Job: clamp the outer rings of a pair of thrust bearings in an aluminium cover, and carry a rotary seal that keeps grease in the cylinder.

Distances run rearward from the rear bearing's back face.
- Outer ring: 52 outside, with a face from 44 outward to press on.
- Cover: tapped M56 x 1.5 from 3 to 18.5, and opening to 57 beyond.
- Locknut on the shaft: 32 across, from 0 to 9.6, turning.
- Shaft sleeve: 20 across, from 13 to 22, turning at 600 rpm; the seal, 20 x 30 x 5, runs on it.
- Coupling hub: 44 across, from 22 on, turning.

When the rod pushes, up to 8 kN comes through the outer ring onto this piece. It is fitted over the shaft from the rear, before the hub. Annual quantity 450.

The full push of the rod rests on this ring's thread, so it is C45, turned and blackened. It is 18.5 long, which puts about 9 turns of M56 x 1.5 in the cover. Over π x 56 x 14 mm that is only about 3 MPa at 8 kN, and it leaves 3.5 mm to the coupling hub.

A nose of 51.5, 3 long, reaches forward of the cover's thread and presses on the outer ring. Inside, a room of 44 x 12.5 clears the locknut by 6 mm all round. A 1 mm lip of 26 bore then stops the seal, which presses into a 30 seat from behind.

An open spanner can't reach flats inside the cover, so I drill four 4 mm holes, 3.5 deep, on a 42 circle for a pin spanner. They leave 4 mm of steel to the seal's seat.

The model, in FreeCAD:

```python
"""Bearing retainer."""

import math
import FreeCAD as App
import Part
from FreeCAD import Vector

LEAD_IN = 0.5  # chamfer on bores, spigots and shaft ends
EDGE_BREAK = 0.3
THRUST_SHOULDER_D = 44
RETAINER_D, RETAINER_LENGTH, RETAINER_NOSE_D, RETAINER_NOSE, RETAINER_ROOM = 56, 18.5, 51.5, 3, 12.5  # M56 x 1.5
SEAL_D = 30
SEAL_W = 5
SEAL_STOP_D = 26
SPANNER_D, SPANNER_CIRCLE, SPANNER_DEPTH = 4, 42, 3.5


def polar(radius, angle):
    return (radius * math.cos(math.radians(angle)), radius * math.sin(math.radians(angle)))


def circle_of(diameter, count=4, first=45):
    return [polar(diameter / 2, first + k * 360 / count) for k in range(count)]


def stepped(lands, start, chamfer, side):
    """The (diameter, z) corners of a row of lands (diameter, where it ends[, its own chamfer]), with each proud edge chamfered."""
    corners = []
    for k, (d, end, *own) in enumerate(lands):
        size = own[0] if own else chamfer
        rises = [side * (d - lands[n][0]) / 2 if 0 <= n < len(lands) else size for n in (k - 1, k + 1)]
        first, last = (min(max(rise, 0), size) for rise in rises)
        for corner in ((d - 2 * side * first, start), (d, start + first), (d, end - last), (d - 2 * side * last, end)):
            if not corners or math.dist(corner, corners[-1]) > 1e-6:
                corners.append(corner)
        start = end
    return corners


def shaft(*lands, start=0, chamfer=LEAD_IN):
    return stepped(lands, start, chamfer, 1)


def bore(*lands, start=0, chamfer=LEAD_IN):
    return stepped(lands, start, chamfer, -1)


SPANNER_HOLES = circle_of(SPANNER_CIRCLE)
RETAINER_OUTSIDE = shaft((RETAINER_NOSE_D, RETAINER_NOSE, EDGE_BREAK), (RETAINER_D, RETAINER_LENGTH, 1.2))
RETAINER_INSIDE = bore((THRUST_SHOULDER_D, RETAINER_ROOM, EDGE_BREAK), (SEAL_STOP_D, RETAINER_LENGTH - SEAL_W, 0), (SEAL_D, RETAINER_LENGTH))


def half_section(outside, inside):
    """What lies between two turned contours, ready to revolve about z."""
    points = [Vector(d / 2, 0, z) for d, z in outside + inside[::-1]]
    return Part.Face(Part.makePolygon(points + points[:1]))


retainer = half_section(RETAINER_OUTSIDE, RETAINER_INSIDE).revolve(Vector(0, 0, 0), Vector(0, 0, 1), 360)
retainer = retainer.cut([
    Part.makeCylinder(SPANNER_D / 2, SPANNER_DEPTH, Vector(x, y, RETAINER_LENGTH - SPANNER_DEPTH))
    for x, y in SPANNER_HOLES
])

result = retainer
Part.show(result)
```
